This screw works a breaker's wire clamp: it turns in place and draws a threaded cage forward. Its head lies in a case pocket 7.3 mm across and 2.95 mm deep, reached from the front by a No. 2 cross driver through a 6.2 mm hole, out of which it must not fall. The pocket's rear wall, the datum, has a 4.5 mm wide slot for the shank and catches the driver's push. The terminal plate, on which the tip stands, is 8.9 mm behind the datum. The cage's M4 x 0.7 thread occupies 6.4 to 8.55 mm behind the datum when open, and moves forward to 1.35 to 3.5 mm. Tightening takes 1.2 N m and may press the tip on the plate with 2 kN. Four go into each breaker, 8,000,000 a year.

The screw should press on the plate and spare the plastic. Its shank is 9 mm long, 0.1 mm more than the distance from wall to plate, so the tip lands first and the clamping force stays between screw, plate and cage.

The head is 7 mm across. It can't leave through the 6.2 mm hole, and it covers the 4.5 mm slot by 1.25 mm above and below, enough to pass the driver's push to the wall. The plate takes that push first, and the wall helps once the plate has given way by 0.1 mm. At 2.6 mm high it takes a No. 2 cross recess 2 mm deep and still turns freely in the pocket. The thread starts 0.7 mm below the head, because the closed cage comes within 1.45 mm of it.

At 1.2 N m the 3.14 mm core sees 16 × 1,200/(π × 3.14³) = 197 MPa in torsion, besides the 2 kN of thrust. I use boron steel, quenched and tempered to class 8.8 and zinc plated. Heading and thread rolling waste almost no metal, which counts at 8,000,000 a year.

CAD program (build123d, mm):

```python
"""Terminal screw, drawn along z with its head toward +z, the breaker's front.

z = 0 is the underside of the head, 0.1 mm in front of the pocket's rear wall when the tip stands on the plate.
"""

from math import cos, radians, sin
from build123d import *

def polar(radius, angle, centre=(0, 0)):
    return centre[0] + radius * cos(radians(angle)), centre[1] + radius * sin(radians(angle))


def turned(point, angle, centre=(0, 0)):
    return polar(point[1], angle + 90, polar(point[0], angle, centre))


DRAFT = 0.6
SCREW_D = 4
SCREW_LENGTH = 9
SCREW_HEAD = (7, 2.6)


def figure(*points, radius=0):
    """A polygon; a third number, or radius, rounds a corner."""
    with BuildSketch() as sketch:
        Polygon(*[point[:2] for point in points])
        for x, y, *own in points:
            if rounding := own[0] if own else radius:
                fillet(sketch.vertices().sort_by_distance((x, y, 0))[0], rounding)
    return sketch.sketch


def prism(sketch, start, end, draft=DRAFT):
    """The sketch at z = start, extruded to z = end and narrowing on the way."""
    root = Plane((0, 0, start), z_dir=(0, 0, end - start))
    solids = [Solid.extrude(Pos(Z=start) * face, (0, 0, end - start)) for face in sketch.faces()]
    return [s.draft([f for f in s.faces() if abs(f.normal_at().Z) < 0.5], root, draft) if draft else s for s in solids]


def turning(*profile):
    """A round piece from its half section (r, z)."""
    with BuildPart() as part:
        with BuildSketch(Plane.XZ):
            add(figure(*profile))
        revolve(axis=Axis.Z)
    return part.part


CROSS = [turned(p, a) for a in range(0, 360, 90) for p in ((0.5, -0.5), (2.3, -0.5), (2.3, 0.5))]  # recess No. 2 with upright arms
CROSS_DEPTH, CROSS_CONE = 2, (3.6, 1.6)


def screw_profile(shank):
    head, height = SCREW_HEAD
    cone = [(0, height - CROSS_DEPTH), (CROSS_CONE[1] / 2, height - CROSS_DEPTH), (CROSS_CONE[0] / 2, height)]
    return [*cone, (head / 2, height, 0.3), (head / 2, 0), (shank, 0), (shank, -SCREW_LENGTH), (0, -SCREW_LENGTH)]


with BuildPart() as part:
    add(turning(*screw_profile(SCREW_D / 2)))
    add(prism(figure(*CROSS), SCREW_HEAD[1], SCREW_HEAD[1] - CROSS_DEPTH, 0), mode=Mode.SUBTRACT)

result = part.part
```
